This tank stores the chiller's distilled water and houses its copper cooling coil, 170 mm across and 0.4 L in volume. It must hold 8.5 L of water when the level is 252 mm above the deck it stands on.

Datum: tank axis and deck, y toward the front.

- Deck: four 4.2 × 13 screws come up through 1.2 mm steel on a 90 mm radius, from 45° every 90°.
- Lid: seated flat at z = 286.8, with a skirt of 110.6 mm outside radius that reaches 8 mm into the mouth, and ten 4.2 × 13 screws on a 122.5 mm radius, from 0° every 36°. An O-ring, 224 × 3, seals it and wants 20% squeeze.
- Two hose tails, 14 mm across at the flange, are spin welded on, facing the rear: the pump's at (−55, −103, 29.8), the drain's at (−85, −83, 20.8).

Air filters at both sides limit the radius to 131 mm. Pressure is 0.05 bar at most, water 15 to 30 °C. The tank should drain almost dry. 3,000 a year.

A seal face, screw bosses and weld faces on one vessel call for injection moulding. Polypropylene suits clean water and spin welds well.

It is round, to fit coil and O-ring, with 3 mm walls. Pressure hardly loads them: 0.005 MPa × 110 / 3 = 0.2 MPa. The inside radius grows from 109 mm at the floor to 112 mm at the mouth, a draft of 0.6° that frees the core. Up to the 252 mm level that gives 9.0 L, or 8.6 L round the coil.

The floor stands 13 mm up on a skirt, so the bosses under it can take the deck's screws without piercing it. The sprue stays on as a prop at its centre. The drain's 9 mm bore starts about 0.4 mm above the floor.

The rim reaches a 128 mm radius. A ledge 2.4 mm deep inside it squeezes the 3 mm O-ring by 20%. Both outlet bosses point the same way, so one slide in the mould forms them.

The model, in build123d:

```python
"""Tank."""

from math import cos, radians, sin, tan
from build123d import *

T = 1.21  # thickness of the steel deck
FOOT_H = 12
DECK = FOOT_H + T
TANK_Y, TANK_R, TANK_WALL, TANK_DRAFT, TANK_SKIRT, RIM_Z, RIM_R = 375, 109, 3, 0.6, 13, 300, 128
TANK_H = RIM_Z - DECK
MOUTH_R = TANK_R + (TANK_H - TANK_SKIRT - TANK_WALL) * tan(radians(TANK_DRAFT))
LID_PCR = 122.5
LID_SCREWS = 10
TANK_PCR = 90
BOSS_D = 8.5
PILOT = 3.3
SEAL_GROOVE = (4, 2.4)
PUMP_X = -55
PUMP_Z = 43
LOW_X = -85
LOW_Z = 34
OUTLETS = [(PUMP_X, 272, PUMP_Z), (LOW_X, 292, LOW_Z)]  # faces of the bosses that the tank's barbs are spin welded to
OUTLET_D = 14
OUTLET_BORE = 9
OUTLET_L = 30
CUT = Mode.SUBTRACT


def polar(r, angles, x=0, y=0):
    return [(x + r * cos(radians(a)), y + r * sin(radians(a))) for a in angles]


def facing(point, way):
    return Plane(point, z_dir=way).location


TANK_BOSSES = polar(TANK_PCR, range(45, 360, 90))
LID_BOSSES = polar(LID_PCR, range(0, 360, 360 // LID_SCREWS))


def rod(d, z0, z1, at=((0, 0),), mode=Mode.ADD):
    with Locations(*[(x, y, (z0 + z1) / 2) for x, y in at]):
        Cylinder(d / 2, abs(z1 - z0), mode=mode)


def revolved(*profile):
    with BuildPart() as body:
        with BuildSketch(Plane.XZ):
            Polygon(*profile, align=None)
        revolve(axis=Axis.Z)
    return body.part


def tank_radius(z):
    """Inside, at the height z over the deck."""
    return MOUTH_R - (TANK_H - z) * tan(radians(TANK_DRAFT))


def tank_room():
    floor, step = TANK_SKIRT + TANK_WALL, TANK_H - SEAL_GROOVE[1]
    with BuildPart() as room:
        add(revolved((0, floor), (TANK_R, floor), (tank_radius(step), step), (MOUTH_R + SEAL_GROOVE[0] - 0.3, step), (MOUTH_R + SEAL_GROOVE[0] - 0.2, TANK_H), (0, TANK_H)))
        fillet(room.faces().sort_by(Axis.Z)[0].edges(), 1)
    return room.part


w, under, step = TANK_WALL, TANK_H - TANK_WALL, TANK_H - TANK_WALL - SEAL_GROOVE[1]
with BuildPart() as tank:
    add(revolved((0, TANK_H), (RIM_R, TANK_H), (RIM_R - 0.1, under), (MOUTH_R + 7, under), (MOUTH_R + 6, step), (tank_radius(step) + w, step),
                 (tank_radius(0) + w, 0), (TANK_R + 0.8, 0), (TANK_R + 0.5, TANK_SKIRT), (0, TANK_SKIRT)))
    add(revolved((0, 0), (2, 0), (2.5, TANK_SKIRT), (0, TANK_SKIRT)))  # sprue, left as a prop under the floor
    for at, z in ((TANK_BOSSES, 0), (LID_BOSSES, under - 10)):
        with Locations(*[(x, y, z) for x, y in at]):
            add(revolved((0, 0), (BOSS_D / 2, 0), (BOSS_D / 2 + 0.25, TANK_SKIRT), (0, TANK_SKIRT)))
    rod(PILOT, 0, TANK_SKIRT, TANK_BOSSES, CUT)
    rod(PILOT, under - 10, TANK_H, LID_BOSSES, CUT)
    with Locations(*[facing((x, y - TANK_Y, z - DECK), (0, 1, 0)) for x, y, z in OUTLETS]):
        add(revolved((0, 0), (OUTLET_D / 2, 0), (OUTLET_D / 2 + 0.3, OUTLET_L), (0, OUTLET_L)))
        add(revolved((0, 0), (OUTLET_BORE / 2, 0), (OUTLET_BORE / 2 - 0.3, OUTLET_L), (0, OUTLET_L)), mode=CUT)
    add(tank_room(), mode=CUT)

result = tank.part
```
